The left middle wheel of a rover needs its own spring, from its swinging arm to the frame.

Coordinates start on the rover's centreline at the height of the arm's pivot: x to the left, y to the rear, z up. All positions are for ride height.
- Arm pivot: along y at x = 30.
- Pin on the arm: along y, at (46.6, 7, 34.8). It moves to x = 27, z = 38.5 when the wheel is fully up, and to x = 61.8, z = 21.8 when it is fully down.
- Anchor pin on the frame: upright, at (9, 10, 32.3).
- Both pins have rubber grommets for a 9 mm eye, with a 3 mm groove.
- A deck spacer, 6.4 mm across, stands at (50, 25) and must never be touched.
- Deck underside at z = 52; the frame's top, below the coil, at z = 27. Stay at x above 0, as the right wheel's spring lies beyond.
- Torque on the arm: about 1.0 N m at ride height, 2.4 fully up.
- Wet soil and spray; 500 a year.

The spacer stands just behind the arm's pin, so a straight leg from there to a coil behind would be in its way. The wire instead runs inboard from the eye and turns back through a wide knee of 16 mm radius, which passes round the spacer. The coil lies behind, near (25, 45), and a straight tail returns to the anchor. That eye lies flat, because its pin is upright.

With the wheel fully down the spring tilts about 14 degrees, and the coil's outer side would dip to about z = 24.3, some 2.7 mm into the frame's top edges. They tip the coil up on its grommets instead. It is nearly slack there, but on bare edges it would rub off its nickel. The frame's designer is therefore asked for a self-adhesive polyethylene strip on them, 1 mm thick, from x = 22 to 46 and y = 28 to 40. The coil then tips up about 7 degrees, which the grommets allow. At ride height its underside, at z = 30.8, clears the strip by 2.8 mm.

The wire is 3 mm, to suit the grommets. An 18 mm mean coil of 4.6 turns gives about 55 N mm a degree and is wound up 23 degrees at ride height. Fully up, 2.4 N m over 38.5 mm is some 62 N; at the coil's far side, 47 mm away, 62 x 47 / 2.65 gives about 1,100 MPa, and the coil's curvature raises that by 14% to some 1,250 on its inside. Patented wire of 1,840 MPa takes that; endurance is to be tested.

It is coiled, stress-relieved, nickel-plated against rust and baked.

CAD program (build123d, mm):

```python
"""Left spring, as it lies at ride height. x and y are the brief's, but z = 0 is the height of the arm's pin, 34.8 above the pivot.
DECK_Z, BASKET_Z, PIVOT_Z and EYE_Z count from the ground."""

import math
from build123d import *

SHEET = 2
DECK_Z = 130
SPACER_L = 25
BASKET_Z = DECK_Z - SHEET - SPACER_L  # top of the frame, below the coil
PIVOT_X = 30
PIVOT_Z = 76
WIDE_WASHER_T = 0.8  # ISO 7093 M3
FIN_HOLES = (6.5, 11, 15.5)
FIN_Z = 37
FIN_T = 3.4
RIDE = -9
WIRE = 3
EYE_GROMMET = dict(hole=9, panel=WIRE, bore=5, outside=13, flange=3)  # turns on a greased sleeve between two washers; the eye rocks 15 degrees each way in it, of the 22 that its flanges allow
EYE_GROMMET_L = WIRE + 2 * EYE_GROMMET["flange"]
EYE_R, EYE_WRAP, EYE_TIP = (EYE_GROMMET["hole"] + WIRE) / 2, 295, 0.5
EYE_X = PIVOT_X + FIN_HOLES[1] * math.cos(math.radians(RIDE)) - FIN_Z * math.sin(math.radians(RIDE))
EYE_Z = PIVOT_Z + FIN_HOLES[1] * math.sin(math.radians(RIDE)) + FIN_Z * math.cos(math.radians(RIDE))
EYE_Y = (FIN_T + EYE_GROMMET_L) / 2 + WIDE_WASHER_T
MID_SPRING = dict(yaw=0, climb=6.5, feed=8.5, knee_r=16, heading=140, coil_r=9)  # its wide knee reaches round the deck's spacer at full droop
MID_COILS = 4
MID_LEG = 4
ANCHOR = (9, 10)
MID_PRELOAD = 23


def tan(degrees):
    return math.tan(math.radians(degrees))


def crossing(a, b, radii):
    """Heading and length of the straight between two bends of opposite hand about a and b; radii is negative if the first turns right."""
    span = math.dist(a, b)
    return math.degrees(math.atan2(b[1] - a[1], b[0] - a[0]) + math.asin(radii / span)), math.sqrt(span ** 2 - radii ** 2)


def pod_leg(eye_x, yaw, climb, feed, knee_r, heading, coil_r, dip=0):
    """From the upright eye on the arm round the knee: the wire's first end (point, heading, way to the eye's middle), its steps,
    the leg's direction, and where the coil's middle would lie with no leg."""
    eye, leg = Plane(Pos(-eye_x, EYE_Y) * Rot(dip, 0, 0) * Rot(0, 0, yaw) * Rot(0, -climb, 0)), Vector(1, 0).rotate(Axis.Z, heading)
    toward, first = (v.rotate(Axis((0, 0, 0), eye.y_dir), -EYE_WRAP) for v in (-eye.z_dir, eye.x_dir))
    knee, hinge, down = eye.x_dir.get_angle(leg), eye.x_dir.cross(leg), Vector(0, 0, -1)
    steps = [("FEED", EYE_TIP), ("BEND", EYE_WRAP, EYE_R, 0, 0), ("FEED", feed), ("TURN", eye.y_dir.get_signed_angle(hinge, eye.x_dir)),
             ("BEND", knee, knee_r, 0, 0), ("TURN", hinge.get_signed_angle(down, leg))]
    coil = eye.from_local_coords((feed, 0, EYE_R)) + (eye.x_dir + leg) * knee_r * tan(knee / 2) + down.cross(leg) * coil_r
    return (eye.origin - toward * EYE_R - first * EYE_TIP, first, toward), steps, leg, coil


def centre_spring_wire():
    start, steps, leg, coil = pod_leg(EYE_X, **MID_SPRING)
    coil += leg * MID_LEG
    leaving, tail = crossing((coil.X, coil.Y), (-ANCHOR[0], ANCHOR[1]), -MID_SPRING["coil_r"] - EYE_R)
    wrap, drop = 360 * MID_COILS + MID_SPRING["heading"] - leaving, EYE_Z + coil.Z - BASKET_Z - WIDE_WASHER_T - EYE_GROMMET_L / 2
    return WIRE, *start, [*steps, ("FEED", MID_LEG), ("BEND", wrap, MID_SPRING["coil_r"], drop * 360 / wrap, MID_PRELOAD),
                          ("FEED", tail), ("TURN", 180), ("BEND", EYE_WRAP, EYE_R, 0, 0), ("FEED", EYE_TIP)]


def bent_wire(d, at, heading, toward, steps):
    start = Plane(at, x_dir=toward, z_dir=heading)
    with BuildPart() as wire:
        with BuildLine() as path:
            for word, size, *bend in steps:
                if word == "FEED":
                    at = Line(at, at + heading * size) @ 1
                elif word == "TURN":
                    toward = toward.rotate(Axis((0, 0, 0), heading), size)
                else:
                    radius, pitch = bend[:2]
                    axis, count = Axis((0, 0, 0), heading.cross(toward)), round(size / 7.5) if pitch else 2
                    points = [at + (toward - toward.rotate(axis, a)) * radius + axis.direction * pitch * a / 360 for a in (size * k / count for k in range(count + 1))]
                    if pitch:
                        Spline(*points, tangents=(heading, heading.rotate(axis, size)), tangent_scalars=(1, 1))
                    else:
                        ThreePointArc(*points)
                    at, heading, toward = points[-1], heading.rotate(axis, size), toward.rotate(axis, size)
        with BuildSketch(start):
            Circle(d / 2)
        sweep(path=path.wire())
    return wire.part


def make_right_spring():
    return bent_wire(*centre_spring_wire())


with BuildPart() as spring:
    add(make_right_spring())
    mirror(about=Plane.YZ, mode=Mode.REPLACE)

result = spring.part
```
